- Holds a servo motor and a ball screw's thrust bearings in line. 48 a year.
- Datum: screw's axis; distances run from its bearing shoulder toward the motor; mm.
- Bearings: two, 72 outside, from 0 to 30; then a seal, 62 outside and 8 wide. A bearing cover bolts to the face at -4 with four M6 on 88.
- Lock nut: 45 to 57. Coupling: 81 diameter, 64 to 159.
- Motor face at 185: pilot 114.3, four M12 on 200.
- Base: flat pad 100 below the axis, from -4 to 174. Four M16 threads at ±58 across, 64 and 138 along; two 10 mm dowels at ±58, 101.
- Room: 110 to each side, 115 above the axis.
- Thrust: 17.6 kN either way at a stall.
- Coupling and base screws must be reachable in place, yet shielded from chips and coolant.

Access and alignment decide the shape: a box 200 square and 189 long, open at the top. Its pocket is 160 wide, so a key goes straight down past the coupling to the M16 screws. Threads in the 20 mm side walls take a lid against chips.

The bearing wall is 46 thick and holds both bearings and the seal. The motor wall is 30, with a 100 mm bore that clears the coupling. The floor is 33, spot-faced to 30 under the screw heads.

At a stall, 17.6 kN acts 100 above the pad. Tipping about the pad's motor end puts 7 kN on each of the two screws nearer the bearings, little for an M16.

Grey iron 300 is cast from a foam pattern, with both end walls solid, and the bores are machined. The foot is milled first and sets the height of the bearing seat and the motor's recess. Both are then bored in one clamping, with the table turned half round between them, which brings them into line sideways too.

The model, in build123d:

```python
"""Motor bracket.

The origin lies on the screw's axis at its bearing shoulder. y points up from the foot and z away from the motor, so z is the brief's distance with its sign reversed.
"""

import math
from dataclasses import dataclass
from build123d import *

RIB = 20
LEAD_IN = 1
REAMER_UNDER = 0.01
DOWEL_HOLE = {10: 24, 16: 32}
PITCH = {6: 1, 8: 1.25, 10: 1.5, 12: 1.75, 16: 2, 20: 2.5, 24: 3, 30: 3.5}  # ISO 261 coarse
CLEAR = {6: 6.6, 8: 9, 10: 11, 12: 13.5, 16: 17.5, 24: 26}  # ISO 273 medium
HEAD = {6: 10, 8: 13, 10: 16, 12: 18, 16: 24, 24: 36}  # ISO 4762


@dataclass(frozen=True)
class Feed:
    """A ball screw with its DIN 69051 nut, and what is sized by it."""
    d: float
    lead: float
    journal: float
    seat: float  # outside of the bearings
    tail_bearing: float  # width of the 6207 or 6206
    groove: float  # DIN 471
    nut: tuple  # body diameter, body length, flange diameter, flange thickness, over the flats
    nut_circle: float
    nut_screw: int
    housing: tuple  # width, axis to foot, screws across
    cover: float
    cover_circle: float
    nose: float  # of the buffer
    lock_nut: float
    tail: tuple  # width, axis to foot, screws across
    tail_screw: tuple  # thread, iron under the head
    seal: tuple  # DIN 3760: shaft, outside, width
    motor_face: float


F50 = Feed(50, 10, 35, 72, 17, 33, (75, 79, 110, 16, 85), 93, 10, (140, 60, 100), 106, 88, 74, 52, (160, 100, 116), (16, 45), (45, 62, 8), -185)
THRUST_B = 15
SEAT_FACE = 4
SHOULDER_BACK = -42  # wall behind the thrust bearings
MOTOR_RECESS, RECESS_DEEP, MOTOR_CIRCLE, MOTOR_WALL = 114.3, 5, 200, 30  # servo 180 input
BRACKET, BRACKET_BORE, BRACKET_FLOOR, SPOT = 200, 100, 30, 3
BRACKET_SCREWS = [(x, z) for x in (-58, 58) for z in (-138, -64)]
BRACKET_DOWELS = [(x, -101) for x in (-58, 58)]
BRACKET_TAPS = [(82, 12), (82, 48)]  # beside the motor's recess
LID_AT = -100
LID_SCREWS = [(x, y) for x in (-90, 90) for y in (-40, 40)]
UP = (Align.CENTER, Align.CENTER, Align.MIN)
UPRIGHT = Rot(-90, 0, 0)
WAYS = {"+X": (1, 0, 0), "-X": (-1, 0, 0), "+Y": (0, 1, 0), "-Y": (0, -1, 0), "+Z": (0, 0, 1), "-Z": (0, 0, -1)}


def across(y):
    """The plane at y, with x and z as its coordinates; it faces -Y, toward the foot."""
    return Plane.XZ.offset(-y)


def about(middle, half):
    return middle - half, middle + half


def window(u, v, r=0, mode=Mode.ADD):
    with Locations((sum(u) / 2, sum(v) / 2)):
        RectangleRounded(u[1] - u[0], v[1] - v[0], r, mode=mode) if r else Rectangle(u[1] - u[0], v[1] - v[0], mode=mode)


def outline(points, r=0):
    face = Face(Wire.make_polygon(points))
    add(face.fillet_2d(r, face.vertices()) if r else face)


def block(x, y, z, mode=Mode.ADD):
    with Locations((x[0], y[0], z[0])):
        Box(x[1] - x[0], y[1] - y[0], z[1] - z[0], align=Align.MIN, mode=mode)


def turned(profile):
    """A round piece from its (radius, z) section."""
    with BuildPart() as piece:
        with BuildSketch(Plane.XZ):
            outline(profile)
        revolve(axis=Axis.Z)
    return piece.part


def polar(circle, angles):
    return [(circle / 2 * math.cos(math.radians(a)), circle / 2 * math.sin(math.radians(a))) for a in angles]


def tapped(places, along, m, deep):
    return {"holes": [tuple(p) for p in places], "along": along, "d": round(m - PITCH[m], 1), "depth": deep + 3 * PITCH[m], "tap": m, "tap_depth": deep}


def drilled(places, along, d, depth, **more):
    return {"holes": [tuple(p) for p in places], "along": along, "d": d, "depth": depth, **more}


def dowelled(places, along, d, upper=0):
    """Dowel holes, drilled and reamed at once through the upper piece and into the lower when the joint has been aligned."""
    return drilled(places, along, d - REAMER_UNDER, upper + DOWEL_HOLE[d], together=True)


def drill(table):
    """Cuts the holes of a table into the part that is being built."""
    tools = []
    for row in table:
        r, depth = row["d"] / 2, row["depth"]
        wide, deep = (row["tap"], row["tap_depth"]) if "tap" in row else row.get("counterbore", (row["d"], depth))
        tool = turned([(0, 0), (wide / 2, 0), (wide / 2, deep), *[(r, deep), (r, depth)] * (deep < depth), (0, depth)])
        tools += [tool.moved(Plane(p, z_dir=WAYS[row["along"]]).location) for p in row["holes"]]
    add(tools, mode=Mode.SUBTRACT)


def seat(d, mouth, floor):
    """Cuts a bore on the z axis, with a lead-in at its mouth."""
    inward = math.copysign(LEAD_IN, floor - mouth)
    add(turned([(0, mouth), (d / 2 + LEAD_IN, mouth), (d / 2, mouth + inward), (d / 2, floor), (0, floor)]), mode=Mode.SUBTRACT)


def on(frames, points):
    """The points, given in each of the frames."""
    return [frame * Pos(*p) for frame in frames for p in points]


def spots(frames, points):
    return [tuple(round(v, 3) for v in place.position) for place in on(frames, points)]


def bracket_holes(points, above=0):
    return [(x, above - BRACKET / 2, z) for x, z in points]


BRACKET_SPOTS = drilled(bracket_holes(BRACKET_SCREWS, BRACKET_FLOOR + SPOT), "-Y", HEAD[16] + 2, SPOT)
BRACKET_FOOT_HOLES = drilled(bracket_holes(BRACKET_SCREWS), "+Y", CLEAR[16], BRACKET_FLOOR + SPOT)
BRACKET_PINS = dowelled(bracket_holes(BRACKET_DOWELS, BRACKET_FLOOR + SPOT), "-Y", 10, BRACKET_FLOOR + SPOT)
BRACKET_FACE_TAPS = tapped([(*p, F50.motor_face) for p in BRACKET_TAPS], "+Z", 8, 14)
ON_BRACKET = Pos(0, BRACKET / 2, LID_AT) * UPRIGHT
LID_TAPS = tapped(spots([ON_BRACKET], LID_SCREWS), "-Y", 8, 17)


def cover_holes(f, z):
    return [(*p, z) for p in polar(f.cover_circle, range(45, 360, 90))]


def motor_holes(f):
    return tapped([(*p, f.motor_face) for p in polar(MOTOR_CIRCLE, range(45, 360, 90))], "+Z", 12, 20)


def seat_taps(f):
    return tapped(cover_holes(f, SEAT_FACE), "-Z", 6, 16)


def bearing_seat(f):
    """The seats of the thrust pair and its rear seal, and the recess for the motor, with the tapped holes round them."""
    seat(f.seat, SEAT_FACE, -2 * THRUST_B)
    seat(f.seal[1], -2 * THRUST_B, SHOULDER_BACK)
    with Locations((0, 0, f.motor_face)):
        Cylinder(MOTOR_RECESS / 2, RECESS_DEEP, align=UP, mode=Mode.SUBTRACT)
    drill([seat_taps(f), motor_holes(f)])


def bracket_casting():
    with BuildPart() as bracket:
        block(about(0, BRACKET / 2), about(0, BRACKET / 2), (F50.motor_face, SEAT_FACE))
        with BuildSketch(across(BRACKET / 2)):  # pocket under the lid, to reach coupling and screws
            window(about(0, BRACKET / 2 - RIB), (F50.motor_face + MOTOR_WALL, SHOULDER_BACK), 8)
        extrude(amount=BRACKET - BRACKET_FLOOR - SPOT, mode=Mode.SUBTRACT)
    return bracket.part


with BuildPart() as bracket:
    add(bracket_casting())
    with Locations((0, 0, F50.motor_face)):
        Cylinder(BRACKET_BORE / 2, MOTOR_WALL, align=UP, mode=Mode.SUBTRACT)
    bearing_seat(F50)
    drill([BRACKET_SPOTS, BRACKET_FOOT_HOLES, BRACKET_PINS, BRACKET_FACE_TAPS, LID_TAPS])

result = bracket.part
```
